- Weatherproof body of a pole-mounted breaker, 600 a year; −40 to +40 °C.
- Datum: box middle at foot level; x along, y back, z up.
- End plates: inner faces x ±446. Bottom rims: outer edges y ±107, z 41–47.
- Roof, z 215: poles at x 0 and ±340, each with a 154 mm base, a 38 mm clear passage and M10 bolts at (±30,±45); line pull tips each with 260 N m. Bracket studs M8 at x 128 and 214, y ±77. Gland M12 at (250,−45).
- Front, y −100, as (x,z): shaft spigots 17.9 mm at (−304,164), (146,102) and, floating 1 mm, (−128,146); each has three M3 screws on radius 14.5, one at 30°. Spigot M14 (−170,160). Socket 33.5 mm (396,156), M4 at (±20,±20). Plates with 3 mm rivets: (286±53,161±32), (−161±50,92).
- Back, y 100: glands M22 at x ±340, z 97.

Rain falls on the roof, so roof, front and back are one folded sheet with no seam between them. It is S235, 3 mm thick and 892 mm long, to fit between the end plates. Laser cutting and folding suit 600 a year, and the steel welds well to ends and rims.

The bends have a 3 mm inside radius. That leaves 188 mm of flat roof, enough for the 154 mm pole bases to seal on. The line pull loads each pole bolt with 260 / (2 × 0.09) = 1.4 kN.

Below z 75 the sides flare from 200 to 220 mm, so that the rims fit inside the skirt. The skirt ends at z 35, 6 mm below the rims, and water drips off clear of the joint.

Pole passages are 40 mm and bolt holes 11 mm. Two shaft holes are 18 mm and locate their spigots; the third is 20 mm, for its float. The M3 screws are tapped straight into the sheet.

The model, in build123d:

```python
"""Box shell."""

import math
from build123d import *

def polar(radius, angle, centre=(0, 0)):
    return (centre[0] + radius * math.cos(math.radians(angle)), centre[1] + radius * math.sin(math.radians(angle)))


def corners(x, y):
    return [(i * x, j * y) for i in (-1, 1) for j in (-1, 1)]


BOX_L, BOX_W, BOX_TOP, BOX_LOW, WALL = 900, 200, 215, 35, 3
SKIRT_W, FLARE_TOP, FLARE_LOW = 220, 75, 61
END_T = 4
INNER_X = BOX_L / 2 - END_T
NAMEPLATE = (286, 161)
NAMEPLATE_RIVETS = corners(53, 32)
STATE_PLATE = (-161, 92)
STATE_RIVETS = [(-50, 0), (50, 0)]
PITCH = 340
POLE_X = (-PITCH, 0, PITCH)
BASE_BOLTS = corners(30, 45)
ROOF_HOLE = 40
PIVOT_Z = 135
CAM_AXIS = (-190, PIVOT_Z)
MODULE = 1.5
GEAR_TEETH = 66
PINION_TEETH = 18
PINION_AXIS = polar(MODULE * (GEAR_TEETH + PINION_TEETH) / 2, 10, CAM_AXIS)
BOSS_PILOT = 18
BOSS_SCREWS = [polar(14.5, 30 + 120 * k) for k in range(3)]
BOSS_FLOAT = 1
FLAG_BOSS_THREAD = 14
ROCKER_AXIS = (-304, 164)
FLAG_AXIS = (-170, 160)
POINTER_AXIS = (146, 102)
SOCKET = (396, 156)
SOCKET_HOLE = 34
SOCKET_SCREWS = corners(20, 20)
GLAND_HOLE = 12.3
ROOF_GLAND = (250, -45)
CT_X = (-PITCH, PITCH)
CONDUIT_Z = 97
CONDUIT_THREAD = 22
VT_X = 171
CARRIER_OFF = 43
CARRIER_STUD_Y = 77


def bent_line(points, closed=False):
    """A line through (x, y) or (x, y, corner radius)."""
    spots, edges = [], []
    for k, point in enumerate(points):
        here = Vector(point[:2])
        if len(point) == 2 or not point[2]:
            spots.append((here, None, here))
            continue
        back, ahead = ((Vector(points[(k + s) % len(points)][:2]) - here).normalized() for s in (-1, 1))
        half = math.radians(back.get_angle(ahead)) / 2
        reach = point[2] / math.tan(half)
        spots.append((here + back * reach, here + (back + ahead).normalized() * (point[2] / math.sin(half) - point[2]), here + ahead * reach))
    for k, (start, middle, end) in enumerate(spots):
        if middle is not None:
            edges.append(Edge.make_three_point_arc(start, middle, end))
        following = spots[(k + 1) % len(spots)][0]
        if (closed or k + 1 < len(spots)) and (following - end).length > 1e-6:
            edges.append(Edge.make_line(end, following))
    return Wire(edges)


def facing_up(wire):
    face = Face(wire)
    return face if face.normal_at().Z > 0 else -face


def outline(*points):
    return facing_up(bent_line(points, closed=True))


def folded(points, thickness, radius):
    """The section of a bent sheet about its middle line, with that inside radius."""
    spots, sides = [Vector(p) for p in points], ([], [])
    ways = [(b - a).normalized() for a, b in zip(spots, spots[1:])]
    for k, spot in enumerate(spots):
        before, after = ways[max(k - 1, 0)], ways[min(k, len(ways) - 1)]
        across = Vector(0, 0, 1).cross(before + after) * (thickness / 2 / (1 + before.dot(after)))
        turn = before.cross(after).Z
        for side, sign in zip(sides, (1, -1)):
            point = spot + across * sign
            side.append((point.X, point.Y, 0 if abs(turn) < 1e-9 else radius + thickness * (turn * sign < 0)))
    return outline(*sides[0], *sides[1][::-1])


def drill(places, diameter, depth=None, plane=Plane.XY):
    """Holes square to a plane, through the piece or as deep as that to either side."""
    with Locations(*[plane.location * Pos(*place) for place in places]):
        Cylinder(diameter / 2, 2 * (depth or BOX_L), mode=Mode.SUBTRACT)


def around(centre, places):
    return [(centre[0] + a, centre[1] + b) for a, b in places]


BOSS_AXES = (ROCKER_AXIS, PINION_AXIS, POINTER_AXIS)
PILOTED_BOSSES = (ROCKER_AXIS, POINTER_AXIS)
CARRIER_STUDS = around((VT_X, 0), corners(CARRIER_OFF, CARRIER_STUD_Y))

side, skirt, top = (BOX_W - WALL) / 2, (SKIRT_W - WALL) / 2, BOX_TOP - WALL / 2
half = [(side, top), (side, FLARE_TOP), (skirt, FLARE_LOW), (skirt, BOX_LOW)]
roof, face, back = Plane.XY.offset(top), Plane.XZ.offset(side), Plane.XZ.offset(-side)
with BuildPart() as shell:
    extrude(Plane.YZ * folded([(-y, z) for y, z in half[::-1]] + half, WALL, WALL), INNER_X, both=True)
    for x in POLE_X:
        drill([(x, 0)], ROOF_HOLE, WALL, roof)
        drill(around((x, 0), BASE_BOLTS), 11, WALL, roof)
    drill(CARRIER_STUDS, 8.4, WALL, roof)  # for bolts whose heads are welded tight inside
    drill([ROOF_GLAND], GLAND_HOLE, WALL, roof)  # gland hole M12
    for centre in BOSS_AXES:
        drill([centre], BOSS_PILOT if centre in PILOTED_BOSSES else BOSS_PILOT + 2 * BOSS_FLOAT, WALL, face)
        drill(around(centre, BOSS_SCREWS), 3, WALL, face)  # M3
    drill([FLAG_AXIS], FLAG_BOSS_THREAD + 0.2, WALL, face)
    drill([SOCKET], SOCKET_HOLE, WALL, face)
    drill(around(SOCKET, SOCKET_SCREWS), 4.5, WALL, face)
    drill(around(NAMEPLATE, NAMEPLATE_RIVETS) + around(STATE_PLATE, STATE_RIVETS), 3.1, WALL, face)
    drill([(x, CONDUIT_Z) for x in CT_X], CONDUIT_THREAD + 0.3, WALL, back)

result = shell.part
```
